Staff of a lab choose among five emission filters, each 15 mm across and 4 mm thick, which a motor brings one by one onto the detector's light port; the slide that holds them is drawn out to the left by hand, without tools. It runs along x in a groove 34.3 mm wide and 6.2 mm high, under a head plate that begins at x -40; from the port's axis (x right, y rearward), a 20-tooth pinion of module 1 turns at (44, 26), a sprung 2.5 mm ball at (30, -11) reaches 0.5 mm below the slide's top, a felt ring of 16 mm bore and 24 mm outside is squeezed by 0.3 mm round the port, and a 4 mm stop pin stands at (130.5, 0). It must not enter a neighbouring groove 32.3 mm wide, must let no light past the felt, and is needed 200 times a year.

The slide is a filter holder, a rack and a detent bar in one, milled from a 6061-T6 block to 150 x 34 x 6 mm and anodised black. At 34 mm it can't enter the 32.3 mm groove.

The filters sit 20 mm apart. A neighbour's 15.1 mm seat then begins 12.45 mm from the port's axis, just outside the felt's 12 mm. The seats are 4.5 mm deep, so the glass lies 0.5 mm down and the felt doesn't rub it.

The rack, cut last, runs from x -3 to the right end, so the pinion stays in mesh over the ±40 mm between the outer filters.

Each filter has a 2 mm dimple for the ball; none rests under the felt. A 30 degree ramp, 0.6 mm deep, lifts the ball as the slide goes in. Two 6.5 mm holes give a finger its grip once the motor has brought the left end out.

The part in CadQuery (millimetres):

```python
"""Emission slide."""

from math import pi, radians, tan
import cadquery as cq

SLIDE_END = 88
FILTER_PITCH = 20
PINION_AT = (44, 26)
TEETH = 20
EMISSION = (17, 6)  # front edge and thickness
FILTERS, SLIDE_LEAD = [(k * FILTER_PITCH, 0) for k in range(-2, 3)], 0.6
RACK_GAPS = [(PINION_AT[0] + k * pi, PINION_AT[1] - TEETH / 2) for k in range(-15, 15)]
BACKLASH = 0.08
DETENT_AT = (30, -11)
DIMPLES, DIMPLE_R, DIMPLE_SLOPE = [(DETENT_AT[0] + x, DETENT_AT[1]) for x, _ in FILTERS], 1, 30  # one for each filter; none rests under the felt
DIMPLE_DEEP = DIMPLE_R * tan(radians(DIMPLE_SLOPE))


def slide_blank(front, thick):
    return (
        cq.Workplane("XY", origin=(-62, -front, 0))
        .box(SLIDE_END + 62, front + 17, thick, centered=False)
        .faces(">Z").edges().chamfer(SLIDE_LEAD)
        .faces(">Z").workplane(origin=(0, 0, 0))
        .pushPoints(FILTERS).cboreHole(13, 15.1, 4.5)
        .pushPoints([(-55, -7), (-55, 7)]).hole(6.5)  # finger grip
    )


def make_filter_slide(front, thick):
    wide = [(pi / 2 + BACKLASH) / 2 + h * tan(radians(20)) for h in (-1.25, 1)]

    # rack, module 1
    gap = (
        cq.Workplane("XY")
        .polyline([(-wide[0], -1.25), (wide[0], -1.25), (wide[1], 1), (-wide[1], 1)]).close()
        .extrude(thick)
        .val()
    )
    rack = cq.Workplane("XY").pushPoints(RACK_GAPS).eachpoint(lambda loc: gap.moved(loc), True)

    cone = cq.Solid.makeCone(DIMPLE_R, 0, DIMPLE_DEEP, cq.Vector(0, 0, thick), cq.Vector(0, 0, -1))
    dimples = cq.Workplane("XY").pushPoints(DIMPLES).eachpoint(lambda loc: cone.moved(loc), True)

    # ramp for the detent's ball
    ramp = (
        cq.Workplane("XZ", origin=(0, 17, 0))
        .polyline([
            (SLIDE_END, thick),
            (SLIDE_END, thick - SLIDE_LEAD),
            (SLIDE_END - SLIDE_LEAD / tan(radians(DIMPLE_SLOPE)), thick),
        ]).close()
        .extrude(front + 17)
    )
    return slide_blank(front, thick).cut(rack).cut(dimples).cut(ramp)


result = make_filter_slide(*EMISSION)
```
